Two legs of a stamp's plastic cover straddle its base, and this part joins them and carries the turning text holder between them. Measured from the middle, the legs' inner faces are 31 mm out. The left leg may be bored right through its outer face, 34.2 mm out. The right one must stay closed, with a hole no deeper than 33.2 mm from the middle. Both holes can be sized to suit. The part goes in from the left, through 5.2 mm slots in the base and 3.3 mm bores in the holder, which turns freely on it. It presses on the holder at two places 14 mm either side of the middle, with 38 N in all at a normal print and 188 N under a palm. It must not work loose. Water-based ink may reach it. Needed: 500,000 a year.

Bending sets the diameter. Each leg carries 94 N at worst, on a lever of 31 - 14 = 17 mm. At 3 mm that is about 600 MPa if the legs act as hinges; at 2.5 mm it would be over 1,000 MPa. So it is 3 mm drawn C45 wire, zinc plated against the ink. The palm load is near the steel's limit and needs a test.

The wire is cut and cold headed, and both ends are knurled to grip the plastic. The head is 3.4 mm across and 3 mm long. The left hole can then be larger than the shank, so the tip passes it freely and both ends tighten only in the last 3 mm of the push.

At 67.2 mm long, it ends just inside the left leg's outer face and at the bottom of the right leg's blind hole. A small point at the tip and a 0.5 mm cone between shank and head help the two ends into their holes. The bevel on the head's outer end only breaks its edge.

The part in CadQuery (millimetres):

```python
"""Axle. Stands on its head. Head and tip are knurled (not drawn) and pressed into the housing's legs, and so tie them together."""

import cadquery as cq

LEAD_IN = 0.5
AXLE_D = 3
AXLE_L = 67.2
HEAD_D, HEAD_L, POINT = 3.4, 3, 0.25
AXLE_PROFILE = [(0, 0), (AXLE_D / 2, 0), (HEAD_D / 2, POINT), (HEAD_D / 2, HEAD_L), (AXLE_D / 2, HEAD_L + LEAD_IN),
                (AXLE_D / 2, AXLE_L - POINT), (AXLE_D / 2 - POINT, AXLE_L), (0, AXLE_L)]

result = cq.Workplane("XZ").polyline(AXLE_PROFILE).close().revolve(360, (0, 0, 0), (0, 1, 0))
```
